In a prosthetic hand an actuator rod pushes a small hub that works three fingers. The rod can't turn, but the hub must swivel on it by 100° each way. Your part joins the two.

Measured forward from the rod's end face: the hub's rear face must sit between 1.2 and 1.3 mm ahead. The hub is 5.0 mm thick with a 4.65 mm bore. An M3 screw with a 6.9 mm wide head clamps your part to the rod from the front, and must not clamp the hub.

Your part moves inside a plastic bore of 16.0 mm. At full opening a shoulder there, with a 12 mm hole, has to stop your part against the actuator's 42 N. Three 10 mm wide slots for the fingers run through bore and shoulder. A load on one fingertip pushes the hub sideways with up to 85 N, and the rod must be spared this. Greased. 100 a year.

Three jobs meet here: a journal for the hub, a spacer for the screw, and a guide that takes 85 N of side load to the bore. A flanged sleeve does all three. It is turned from C360 brass, which machines easily and slides well on greased plastic.

The stem is 4.6 mm in the hub's 4.65 mm bore. It is 5.1 mm long for a 5.0 mm hub, so the screw tightens on the sleeve and leaves 0.1 mm of play. The bore is 3.2 mm for the M3.

The flange is 15.7 mm wide and 1.2 mm thick. With 0.15 mm of room all round, it meets the bore before the rod bends much. Its rim overlaps the shoulder's 12 mm hole by 1.85 mm and so stops the stroke. The slots leave 18 mm² of shoulder under it, on which 42 N presses with 2.3 MPa, little for the plastic.

At the stem's root, 85 N × 2.55 mm over a section modulus of 7.3 mm³ gives 30 MPa, which is low for brass.

The model, in CadQuery:

```python
"""Hub sleeve."""

import cadquery as cq

HUB_HALF = 2.5
HUB_PLAY = 0.05
SLEEVE_D, SLEEVE_BORE, SLEEVE_FLANGE_D, SLEEVE_FLANGE_T = 4.6, 3.2, 15.7, 1.2
SLEEVE_L = 2 * (HUB_HALF + HUB_PLAY)


def flanged_bush(d, bore, length, flange_d, flange_t):
    """Its foot stands on z = 0."""
    return (
        cq.Workplane("XZ")
        .polyline([
            (bore / 2, 0),
            (d / 2 - 0.3, 0),
            (d / 2, 0.3),
            (d / 2, length),
            (flange_d / 2, length),
            (flange_d / 2, length + flange_t),
            (bore / 2, length + flange_t),
        ])
        .close()
        .revolve(360, (0, 0), (0, 1))
    )


HUB_SLEEVE = (SLEEVE_D, SLEEVE_BORE, SLEEVE_L, SLEEVE_FLANGE_D, SLEEVE_FLANGE_T)


def make_hub_sleeve():
    """The hub screw clamps it to the rod, and the hub swivels on it when the fingers are turned. Its flange takes the fingers' side load off the rod.

    Forward is -Z: the stem's front end is at z = 0, and the rod's end face at z = 6.3.
    """
    return flanged_bush(*HUB_SLEEVE)


result = make_hub_sleeve()
```
